This is the crown of a robot pet's head, under foam and fur. It closes the head, holds the microphone and stops the nod. Datum: centre of the front dome, on the split; x rearward, z up.
- Lower half's outline: dome radius 37, straight to x = 13, narrowing to radius 29 at x = 21, ending at x = 29. Its lip, 0.8 mm thick and 1.5 mm high, starts 1.2 mm inside the outline and ends at x = 25.
- 2 mm screws rise through it at (-28, 0) and (9, ±30). Its bosses end at z = 7, and 6 mm of screw stands proud.
- A fabric sleeve is tied on between x = 21 and 29.
- Microphone in a rubber boot, 8.6 mm diameter and 4.5 mm high, at x = -7, facing up.
- A touch foil 12 mm wide must sense a hand on the crown.
- The nod axis lies at x = 31, z = -5. The neck's box reaches 19.3 mm ahead of it and 8.35 mm above, from y = 0 to 16.7. Stop the head 5° past its 25° nod, against 50 N pressing down 73 mm ahead of the axis.
- 10,000 yearly.

Pressed down at the nose, the head bears on the neck's box with 50 × 73 / 16.4 = 220 N. Two 2 mm ribs, joined by a web, come down from the crown to take it. Their ends are slanted at 30°, so they lie flat on the box at the stop. The contact is about 23 mm², or 10 MPa, which suits ABS.

The rest is a 2 mm injection-moulded shell. That wall lets a foil stuck inside sense a hand outside. A step inside the rim takes the lower half's lip with 0.1 mm play. Three bosses have pilot holes 9 mm deep, so the screws don't bottom.

The microphone's socket has a bore of about 8.3 mm, so the 8.6 mm boot is a press fit, with a 1.5 mm sound hole above it. A bead 0.8 mm high near the rear edge keeps the sleeve's tie from slipping off. All of it draws straight out of the tool.

The part in CadQuery (millimetres):

```python
"""Head shell upper."""

import math
import cadquery as cq


def sin(angle): return math.sin(math.radians(angle))


def cos(angle): return math.cos(math.radians(angle))


def tan(angle): return math.tan(math.radians(angle))


AXIS_Z = 45  # height of the nod axis; these first four values are in the whole robot's frame
NOD_X = 22  # x of the nod axis
HEAD_X, HEAD_Z = -9, 50  # the middle of the head shell's dome
NOD = 25
OVERRUN = 5
WALL = 2
RIB = 1.2
DRAFT = 0.6
LIP_W, LIP_H, LIP_PLAY = 0.8, 1.5, 0.1  # play on each side
PILOT_D = 1.6
PILOT_DEEP = 7.5
BOSS_D = 4.5
BOSS_Z = 7
SEAT_R = 29
SEAT_W = 8
BEAD_H = 0.8
SERVO_L = 22.8
SERVO_W = 12.2
SERVO_NEAR = 6.1
SERVO_FAR = SERVO_NEAR - SERVO_L
SERVO_PLAY, SERVO_END_PLAY = 0.25, 0.6  # room round the nod servo, which sits in the neck's box
CUP_Z = SERVO_W / 2 + SERVO_PLAY
CUP_FRONT = SERVO_FAR - SERVO_END_PLAY
HEAD_R, CROWN_L, HEAD_SEAT_X = 37, 13, 21
HEAD_BEAD_X = HEAD_SEAT_X + SEAT_W - BEAD_H - 0.6
HEAD_SCREWS = [(-28, 0), (9, -30), (9, 30)]
NOD_AT = cq.Vector(NOD_X - HEAD_X, 0, AXIS_Z - HEAD_Z)
NOD_STOP_X = (CUP_FRONT - WALL) * cos(NOD + OVERRUN) + (CUP_Z + WALL) * sin(NOD + OVERRUN)
NOD_STOP_Z = (WALL - CUP_FRONT) * sin(NOD + OVERRUN) + (CUP_Z + WALL) * cos(NOD + OVERRUN)
NOD_STOP_Y = (2.5, 9.5)
NOD_STOP_LAP = 5
MIC_X = -7
MIC_Z = 33.5
BOOT_D = 8.6
BOOT_H = 4.5
SOUND_HOLE_D = 1.5


def posts(spots, d, root, top):
    """Drafted posts or cores along z, d across at their top."""
    high = abs(top - root)
    return cq.Compound.makeCompound([
        cq.Solid.makeCone(d / 2 + high * tan(DRAFT), d / 2, high, cq.Vector(x, y, root), cq.Vector(0, 0, top - root))
        for x, y in spots
    ])


def pilots(spots, mouth, way, deep=PILOT_DEEP):
    """Cored holes for thread-forming screws, up (1) or down (-1) from their mouth."""
    return posts(spots, PILOT_D - deep * tan(DRAFT), mouth, mouth + way * deep)


def rib(x0, x1, y0, y1, root, top):
    """A drafted rib or core along z, with these sizes at its top."""
    ends = [(root, abs(top - root) * tan(DRAFT)), (top, 0)]
    wires = [
        cq.Wire.makePolygon(
            [cq.Vector(x0 - g, y0 - g, z), cq.Vector(x1 + g, y0 - g, z), cq.Vector(x1 + g, y1 + g, z), cq.Vector(x0 - g, y1 + g, z)],
            close=True,
        )
        for z, g in ends
    ]
    return cq.Solid.makeLoft(wires, True)


def head_outline(inset, past=0):
    """Half of the head shell's section, so far under its skin."""
    r = HEAD_R - inset
    end = HEAD_SEAT_X + SEAT_W + past
    return (
        cq.Workplane("XY")
        .moveTo(-r, 0)
        .lineTo(end, 0)
        .lineTo(end, SEAT_R - WALL - 1)
        .lineTo(end - 0.4, SEAT_R - inset)
        .lineTo(HEAD_SEAT_X - 0.4 * inset, SEAT_R - inset)
        .lineTo(CROWN_L - 0.4 * inset, r)
        .lineTo(0, r)
        .threePointArc((-r * cos(45), r * sin(45)), (-r, 0))
        .close()
    )


def turned(outline, angle=360):
    """The outline turned about x: all round, or by 180 only above the split."""
    return outline.revolve(angle, (0, 0, 0), (1, 0, 0))


def half_shell():
    bead = cq.Workplane("XY").moveTo(HEAD_BEAD_X, SEAT_R).circle(BEAD_H)  # keeps the sleeve's tie on its seat
    return (
        turned(head_outline(0), 180)
        .union(turned(bead, 180))
        .cut(turned(head_outline(WALL, 1)))
    )


def lip(x0, x1, high, play=0):
    """The strip along the inside of the rim, by which one half locates the other."""
    return (
        head_outline(WALL - LIP_W - play, 1).extrude(high)
        .cut(head_outline(WALL + play, 2).extrude(high))
        .intersect(cq.Workplane("XY").center((x0 + x1) / 2, 0).rect(x1 - x0 + 2 * play, 100).extrude(high))
        .mirror("XZ", union=True)
    )


def nod_stop():
    """Two ribs and their web; at the stop, the ribs' slanted ends lie flat on the neck's box."""
    x, top = NOD_AT.x + NOD_STOP_X, NOD_AT.z + NOD_STOP_Z - NOD_STOP_LAP
    cup = (
        cq.Workplane("XY")
        .box(2 * HEAD_R, 2 * HEAD_R, 2 * (CUP_Z + WALL))
        .rotate((0, 0, 0), (0, 1, 0), NOD + OVERRUN)
        .translate(NOD_AT)
    )
    stop = cq.Workplane(obj=rib(x - RIB, x, *NOD_STOP_Y, HEAD_R, top))
    for y in NOD_STOP_Y:
        stop = stop.union(rib(x - 3, x + NOD_STOP_LAP, y - WALL / 2, y + WALL / 2, HEAD_R, top))
    return stop.cut(cup)


inside = (
    nod_stop()
    .union(posts(HEAD_SCREWS, BOSS_D, HEAD_R, BOSS_Z))
    .union(posts([(MIC_X, 0)], BOOT_D + 2 * RIB, HEAD_R, MIC_Z - BOOT_H))
    .intersect(turned(head_outline(WALL / 2)))
)
sound_hole = cq.Workplane("XY", origin=(MIC_X, 0, MIC_Z)).circle(SOUND_HOLE_D / 2).extrude(2 * WALL)

result = (
    half_shell()
    .union(inside)
    .cut(lip(-HEAD_R, HEAD_SEAT_X + 4, LIP_H + 0.2, LIP_PLAY))
    .cut(posts([(MIC_X, 0)], BOOT_D - 0.3, MIC_Z - BOOT_H - 1, MIC_Z))
    .cut(sound_hole)
    .cut(pilots(HEAD_SCREWS, BOSS_Z, 1, PILOT_DEEP + 1.5))
)
```
